Each thigh cuff of a back-support suit is tightened by hand at a ladder lock made for 38 mm webbing, and this part joins that lock to the rear thigh panel and must let it travel 60 mm. The lock's bar is 7 x 5 mm and its frame reaches 20 mm past the bar towards the panel; the bar stands over a 1 mm leather patch that ends 30 to 50 mm from it, and 110 to 120 mm from it a keeper on the panel leaves an opening 44 mm wide and 2.1 mm high. Expect up to 100 N, sweat and daily adjustment, on 4,000 pieces a year.

Webbing 38 x 1 mm fills the lock, and 100 N loads it with only 2.6 N/mm². The belt goes once round the bar and comes back on itself: a lower ply of 140 mm to sew down, and a tail of 150 mm to pull.

Only the first 57 mm of the lower ply are sewn to the panel. That leaves 83 mm free, and less the 20 mm of lock frame the lock can travel about 60 mm.

Both plies step down by 1 mm between 42 and 54 mm from the bar, where the belt leaves the leather patch, so it lies flat on the panel behind. Two plies also just pass the keeper's 2.1 mm. The strip is cut and sealed by laser, which stops the tail fraying, and folded hot so that it keeps its shape for sewing.

The part in OpenSCAD (millimetres):

```openscad
// Leg belt.

$fn = 96;

LEATHER = 1;
WEBBING = 1;
WIDE_WEBBING = 38;
TWO_PLIES = 2.1;
LEG_BELT_ROOT = 140;
LEG_BELT_STEP = [-42, -54];
LEG_BELT_TAIL = 150;
EYE_FAR = 4.5;
EYE_NEAR = -3.5;
EYE_FOOT = -7.5;
EYE_HEIGHT = 6.5;
EYE_RADIUS = 2;

// Middle line of the strip: x, z and the radius of each fold
LEG_BELT_FOLDS = [
    [-LEG_BELT_ROOT, WEBBING / 2 - LEATHER, 0],
    [LEG_BELT_STEP[1], WEBBING / 2 - LEATHER, 10],
    [LEG_BELT_STEP[0], WEBBING / 2, 10],
    // Webbing round a buckle's bar
    [EYE_FAR, WEBBING / 2, EYE_RADIUS],
    [EYE_FAR, EYE_HEIGHT, EYE_RADIUS],
    [EYE_NEAR, EYE_HEIGHT, EYE_RADIUS],
    [EYE_FOOT, TWO_PLIES - WEBBING / 2, EYE_RADIUS],
    [LEG_BELT_STEP[0], TWO_PLIES - WEBBING / 2, 10],
    [LEG_BELT_STEP[1], TWO_PLIES - WEBBING / 2 - LEATHER, 10],
    [-LEG_BELT_TAIL, TWO_PLIES - WEBBING / 2 - LEATHER, 0]
];

function xy(p) = [p[0], p[1]];
function way(from, to) = (xy(to) - xy(from)) / norm(xy(to) - xy(from));
function left(way) = [-way[1], way[0]];

// The arc round a corner, stepped to the left of the middle line
function corner(before, here, after, by) =
    let (
        way_in = way(before, here),
        way_out = way(here, after),
        turn = atan2(cross(way_in, way_out), way_in * way_out),
        radius = here[2] * sign(turn),
        reach = here[2] * tan(abs(turn) / 2),
        centre = xy(here) - way_in * reach + left(way_in) * radius,
        heading = atan2(way_in[1], way_in[0]),
        steps = ceil(abs(turn) * $fn / 360)
    )
    [for (i = [0:steps])
        let (a = heading + turn * i / steps)
        centre + (by - radius) * left([cos(a), sin(a)])];

// One face of the strip, from end to end
function stepped_left(folds, by) =
    let (last = len(folds) - 1)
    [
        xy(folds[0]) + by * left(way(folds[0], folds[1])),
        for (k = [1:last - 1])
            each corner(folds[k - 1], folds[k], folds[k + 1], by),
        xy(folds[last]) + by * left(way(folds[last - 1], folds[last]))
    ];

function reversed(points) = [for (i = [len(points) - 1:-1:0]) points[i]];

// The section of a strip, from its middle line
module plies(folds, thickness) {
    polygon(concat(
        stepped_left(folds, -thickness / 2),
        reversed(stepped_left(folds, thickness / 2))
    ));
}

rotate([90, 0, 0])
    linear_extrude(height = WIDE_WEBBING, center = true)
        plies(LEG_BELT_FOLDS, WEBBING);
```
